The battery of a robot vacuum must not rattle in its bay. Design the piece between the pack and the hatch that closes the bay from below; it should keep the pack up against the bay's roof.

The pack weighs 210 g and is 70 mm long and 37.5 mm wide, with 9 mm radii along its lower edges. With the pack against the roof, 2.15 mm remains between it and the hatch's flat inner face. Measured from the hatch's centre, two ribs run lengthwise with their inner faces at ±15.9 mm, and a small boss on one of them comes in to 15.2 mm. The robot bumps into furniture all day. The piece should stay on the hatch when that is taken off. We build 200,000 robots a year.

A soft foam pad takes up tolerance that a moulded rib could not. It is die cut from 3 mm strip and glued to the hatch. In the 2.15 mm gap it is squeezed by 28%.

The pad is 60 × 26 mm. At that width it stays 2 mm clear of the boss and still touches the pack where its edges begin to round: 13 mm from the middle the gap is 2.8 mm, less than the free thickness. Its length stops 5 mm short of each end of the pack.

Soft foam gives about 10 kPa at this squeeze. Under the pack's flat part alone, 60 × 19.5 mm, that makes some 12 N, more than five times the pack's weight of 2.1 N. The corners have 2 mm radii so that they don't lift or tear.

The model, in FreeCAD:

```python
"""Battery pad."""

import FreeCAD as App
import Part
from FreeCAD import Vector

PACK_PAD = (60, 26, 3)  # foam on the hatch


def centred(width, height, depth, radius):
    """A box centred on the origin in x and y, standing on z = 0, with its upright edges rounded."""
    box = Part.makeBox(width, height, depth, Vector(-width / 2, -height / 2, 0))
    upright = [e for e in box.Edges if e.BoundBox.ZLength > depth / 2]
    return box.makeFillet(radius, upright)


foam = centred(*PACK_PAD, 2)  # it holds the pack against the roof of its bay

result = foam
Part.show(result)
```
